A small worm gearbox has two shafts at right angles. Each leaves the housing through a 35 mm bore in a flat boss 58 mm across. The same part closes both bores.

- Datum: the shaft's axis and the boss's face.
- Three M4 threads at radius 22 mm, 120° apart.
- First shaft: the part holds in the outer ring of a 6202 bearing against up to 300 N. A wheel hub of 26 mm turns inside the opening, and the wheel's face turns 7 mm from the boss.
- Second shaft: the part covers a 35 mm oil seal. A pulley hub, 34 mm across, turns 5 mm from the boss. A sheet with a 58 mm hole lies on the same face.
- Chips and oil around it.
- Quantity: 2,400 a year.

Both places accept the same ring, so one part does for both. It is laser-cut from 3 mm S235, then drilled, countersunk and blackened.

The thickness is set by the pulley: 3 mm leaves 2 mm to its hub. The wheel's face is then 4 mm away, so the screws are countersunk and nothing stands out toward it. The 9 mm countersinks are 2.25 mm deep and leave a short straight hole below.

The 28 mm opening clears the 26 mm hub by 1 mm all round and still overlaps the 35 mm bore by 3.5 mm a side. That lip holds the bearing's outer ring. 300 N shared by three M4 screws is 100 N each.

The outside is 57 mm, so it drops into the sheet's 58 mm hole and stays within the boss.

The model, in CadQuery:

```python
"""Bearing cover."""

from math import cos, radians, sin
import cadquery as cq


def polar(r, angle):
    return r * cos(radians(angle)), r * sin(radians(angle))


BOSS_D = 58
COVER_T = 3
COVER_BORE, COVER_SCREWS = 28, [polar(22, a) for a in (90, 210, 330)]


def ring(bore, d, length):
    return cq.Workplane("XY").circle(d / 2).circle(bore / 2).extrude(length)


result = (
    ring(COVER_BORE, BOSS_D - 1, COVER_T)
    .faces(">Z")
    .workplane(origin=(0, 0, COVER_T))
    .pushPoints(COVER_SCREWS)
    .cskHole(4.5, 9, 90)
)
```
